Each of a delivery robot's two drive wheels needs a cover over the outer face of its hub motor, to keep hair and dirt off it and to look tidy. That makes 400 a year. Measured outward from the wheel's mid-plane, the motor's face is at 22 mm and the tyre's side at 25 mm. The tyre runs from 66 to 85 mm radius. The motor has three M4 threads, 6.5 mm deep, evenly spaced on a 40 mm radius. The edge of a fixed plate passes 37 mm from the mid-plane. The cover turns with the wheel at 135 rpm and carries only its own weight and the odd kick.

The cover has to clear the tyre's side yet stay inside the fixed plate, which leaves 12 mm of depth. I make it a shallow dish, 162 mm across, whose face lies at 33 mm. That is 4 mm clear of the plate. Its rim comes down to 26 mm, 1 mm off the tyre, so little can get behind it, and it ends 4 mm inside the tread.

The load is small, so a 2 mm skin of printed nylon is enough, and no tool is needed. The skin curves down toward the edge and ends in a blunt rim 1.5 mm high rather than a feather edge, which would chip.

Three 13 mm bosses reach down to the motor's face. Each has a 9 mm recess that sinks the screw head and leaves 3 mm under it. An M4 × 8 screw then has 5 mm of thread in the motor and does not bottom.

The model, in CadQuery:

```python
"""Hub cap."""

import math
import cadquery as cq

CLEAR = {3: 3.4, 4: 4.5, 5: 5.5, 6: 6.6}
CAP_CIRCLE = 40


def cap_screws():
    return [(CAP_CIRCLE * math.cos(a), CAP_CIRCLE * math.sin(a)) for a in map(math.radians, (90, 210, 330))]


cap = (
    cq.Workplane("XZ")
    .moveTo(62, 31)
    .lineTo(0, 31)
    .lineTo(0, 33)
    .lineTo(62, 33)
    .threePointArc((73, 31.3), (81, 27.5))
    .lineTo(81, 26)
    .lineTo(78, 26)  # a blunt rim
    .threePointArc((71, 29.6), (62, 31))
    .close()
    .revolve(360, (0, 0, 0), (0, 1, 0))
)

bosses = cq.Workplane("XY", origin=(0, 0, 22)).pushPoints(cap_screws()).circle(13 / 2).extrude(10)

result = (
    cap.union(bosses)
    .copyWorkplane(cq.Workplane("XY", origin=(0, 0, 33)))
    .pushPoints(cap_screws())
    .cboreHole(CLEAR[4], 9, 33 - 25)
)
```
